A bar above a pod door carries two motors whose fingers swing a light beam past the wafers, which lie 10 mm apart.

Datum: the underside, midway between the pivots; y points away from the wall. Pivots are at x ±106. Each motor stands on top, with a 9 mm pilot and M3 threads 12 mm to each side in x. The fingers swing 2 mm below the underside and park pointing inward. Each needs an M5 × 0.5 sensor at x ±76, and a 3 mm stop pin at x ±50.3, y 7.4.

Posts 10 × 16 mm carry the ends, with M3 threads at x ±206, y ±4. On top sit two electronic units (M3 at x ±27, y 0 and 22) and a cover of 262 × 50 mm, from y −18 to 32, with M3 screws at x ±126.5. Finger leads of 1.4 mm come up at x ±56, y 24. Cable-tie mounts, each on one M3 screw, hold these leads underneath at x ±81, y 24, and the units' cables on top at x 68, y 16.

All this weighs 8 N, bar included. The wall is at y −41. 150 a year.

The beam must stay level to a small part of the 10 mm wafer pitch, so sag counts. I take a bar 10 mm thick. Even if it were only 16 mm wide all along, 8 N at the middle of 412 mm would bend it 8 × 412³ / (48 × 69,000 × 1,333) = 0.13 mm.

In the middle it is 50 mm wide, as the cover must close on it. Outside the cover it tapers to 16 mm, the depth of the posts.

The motor screws come from below, and their heads are sunk 3.5 mm, because the fingers pass only 2 mm under the bar. The stop pins are pressed into undersize holes. The sensors screw into through threads. Leads come up through 4.5 mm holes.

The bar is milled from 6061-T6. Pilots, pin holes and sensor threads are cut from above in one holding, which ties pivot, stop and sensor together.

The model, in build123d:

```python
"""Mapper bar."""

import math
from typing import NamedTuple
from build123d import *

RIGHT = (1, 0, 0)
BACK = (0, 1, 0)
FRONT = (0, -1, 0)
UP = (0, 0, 1)
DOWN = (0, 0, -1)
ORIGIN, SIDES, CUT = (0, 0, 0), (-1, 1), Mode.SUBTRACT
FINGER_OVERTRAVEL = 3
PRESS = 0.02
UPRIGHT_X = 201
UPRIGHT_T = 10
UPRIGHT_W = 16
MAPPER_BAR_T = 10
MAPPER_BAR_FRONT = -18
MAPPER_BAR_BACK = 32
MAPPER_BAR_TAPER = (134, 168)
MAPPER_COVER_HALF = 131
MAPPER_COVER_H = 26
MAPPER_COVER_END = 9
FINGER_LEAD_HOLE = 4.5
FINGER_LEAD_AT = (56, 24)
FINGER_X = 106
FINGER_PILOT = 9
FINGER_TIP_W = 6
PARK_SENSOR_X = 30
PARK_THREAD = (5, 0.5)
PARK_PIN_X = 56
PARK_PIN_D = 3
THREAD_PITCH = {2: 0.4, 3: 0.5, 4: 0.7, 5: 0.8, 6: 1, 8: 1.25}
CLEARANCE = {2: 2.4, 3: 3.4, 4: 4.5, 5: 5.5, 6: 6.6, 8: 9}
COUNTERBORE = {2: 4.2, 3: 6, 4: 8, 5: 9.5, 6: 11, 8: 14}
COUNTERSINK = 2.24  # ISO 10642: the head across, in diameters


class Screws(NamedTuple):
    """A pattern of like screws: where their heads bear, the way they point, the length that they pass freely, and how deep the heads are sunk."""
    kind: str
    d: float
    length: float
    seats: list
    way: tuple
    grip: float
    sunk: float = 0

    def at(self, *places):
        """The pattern at each of these places, which are all turned alike."""
        way = (places[0] * Pos(self.way)).position - places[0].position
        return self._replace(seats=[tuple((p * Pos(s)).position) for p in places for s in self.seats], way=tuple(way))

    def seen_from(self, place):
        return self.at(place.inverse())

    def mouths(self):
        return [Vector(s) + Vector(self.way) * self.grip for s in self.seats]


def facing(at, way, across=None):
    """A place at a point, its z along way."""
    return Plane(origin=at, x_dir=across, z_dir=way).location


FINGER_DRIVE_AT, AMPLIFIER_AT = (facing((0, y, MAPPER_BAR_T), RIGHT, BACK) for y in (0, 22))
PARK_PINS = [(s * (FINGER_X - at.X), at.Y, 0) for s in SIDES for at in [(Rot(0, 0, FINGER_OVERTRAVEL) * Pos(PARK_PIN_X, (FINGER_TIP_W + PARK_PIN_D) / 2)).position]]
PARK_SENSORS = [(s * (FINGER_X - PARK_SENSOR_X), 0, MAPPER_BAR_T) for s in SIDES]
MAPPER_TIE_AT = facing((68, 16, MAPPER_BAR_T), UP, BACK)
FINGER_TIES_AT = [facing((s * (FINGER_X - 25), FINGER_LEAD_AT[1], 0), DOWN, (0, -s, 0)) for s in SIDES]
TIE_MOUNT_SCREW = Screws("Countersunk", 3, 6, [(0, 0, 2.5)], DOWN, 2.5)
MAPPER_BAR_SCREWS = Screws("Cap", 3, 16, [(sx * (UPRIGHT_X + UPRIGHT_T / 2), sy * 4, MAPPER_BAR_T) for sx in SIDES for sy in SIDES], DOWN, MAPPER_BAR_T)
FINGER_MOTOR_SCREWS = Screws("Cap", 3, 12, [(s * 12, 0, -6.5) for s in SIDES], UP, 6.5, 3.5)
MAPPER_COVER_SCREWS = Screws("Cap", 3, 20, [(s * (MAPPER_COVER_HALF - MAPPER_COVER_END / 2), 0, MAPPER_BAR_T + 13) for s in SIDES], DOWN, 13, MAPPER_COVER_H - 13)
MAPPER_UNIT_SCREWS = Screws("Cap", 3, 10, [(0, 4, s * 27) for s in SIDES], FRONT, 4)


def rounds(d, length, points=(ORIGIN,), way=UP, mode=Mode.ADD):
    with Locations(*[facing(p, way) for p in points]):
        Cylinder(d / 2, length, align=(Align.CENTER, Align.CENTER, Align.MIN), mode=mode)


def drill(d, depth, points=(ORIGIN,), way=UP):
    rounds(d, depth, points, way, CUT)


def countersink(d, depth, points, way):
    with Locations(*[facing(p, way) for p in points]):
        Cone(d / 2 + depth, d / 2, depth, align=(Align.CENTER, Align.CENTER, Align.MIN), mode=CUT)


def outline(*corners):
    """A sketch through corners (u, v) or (u, v, radius)."""
    with BuildSketch() as sketch:
        with BuildLine():
            Polyline(*[c[:2] for c in corners], close=True)
        make_face()
        for u, v, radius in (c for c in corners if len(c) == 3):
            fillet(sketch.vertices().sort_by_distance((u, v, 0))[0], radius)
    return sketch.sketch


def symmetric(*half):
    """An outline from the corners of its right half, going up."""
    return outline(*half, *[(-u, *rest) for u, *rest in reversed(half) if u])


def along_z(sketch, z0, z1, mode=Mode.ADD):
    """Extrudes a sketch in (x, y)."""
    extrude(Plane.XY.offset(min(z0, z1)) * sketch, abs(z1 - z0), dir=UP, mode=mode)


def clear(screws):
    """Clearance holes, with their counterbores or countersinks."""
    drill(CLEARANCE[screws.d], screws.grip, screws.seats, screws.way)
    if screws.sunk:
        drill(COUNTERBORE[screws.d], screws.sunk, screws.seats, -Vector(screws.way))
    if screws.kind == "Countersunk":
        countersink(screws.d, (COUNTERSINK - 1) * screws.d / 2, screws.seats, screws.way)


def thread_depth(screws):
    return math.ceil(2 * (screws.length - screws.grip + 1.5 * THREAD_PITCH[screws.d])) / 2


def tap(screws, through=0):
    """Tapped holes: through a wall of that thickness, or blind with the drill's run-out below the thread."""
    drill(screws.d, through or thread_depth(screws), screws.mouths(), screws.way)
    if not through:
        pitch = THREAD_PITCH[screws.d]
        drill(screws.d - pitch, thread_depth(screws) + 1.5 * pitch, screws.mouths(), screws.way)


end, w = UPRIGHT_X + UPRIGHT_T, UPRIGHT_W / 2
wide, narrow = MAPPER_BAR_TAPER
with BuildPart() as part:
    along_z(symmetric((wide, MAPPER_BAR_FRONT, 10), (narrow, -w, 10), (end, -w), (end, w), (narrow, w, 10), (wide, MAPPER_BAR_BACK, 10)), 0, MAPPER_BAR_T)
    drill(FINGER_PILOT, MAPPER_BAR_T, [(s * FINGER_X, 0, 0) for s in SIDES])
    drill(PARK_PIN_D - PRESS, MAPPER_BAR_T, PARK_PINS)
    drill(PARK_THREAD[0], MAPPER_BAR_T, PARK_SENSORS, DOWN)  # M5 x 0.5
    drill(FINGER_LEAD_HOLE, MAPPER_BAR_T, [(s * FINGER_LEAD_AT[0], FINGER_LEAD_AT[1], 0) for s in SIDES])
    tap(MAPPER_COVER_SCREWS, MAPPER_BAR_T)
    clear(MAPPER_BAR_SCREWS)
    tap(MAPPER_UNIT_SCREWS.at(FINGER_DRIVE_AT, AMPLIFIER_AT), MAPPER_BAR_T)
    tap(TIE_MOUNT_SCREW.at(MAPPER_TIE_AT), MAPPER_BAR_T)
    tap(TIE_MOUNT_SCREW.at(*FINGER_TIES_AT))
    clear(FINGER_MOTOR_SCREWS.at(*[Pos(s * FINGER_X, 0, MAPPER_BAR_T) for s in SIDES]))

result = part.part
```
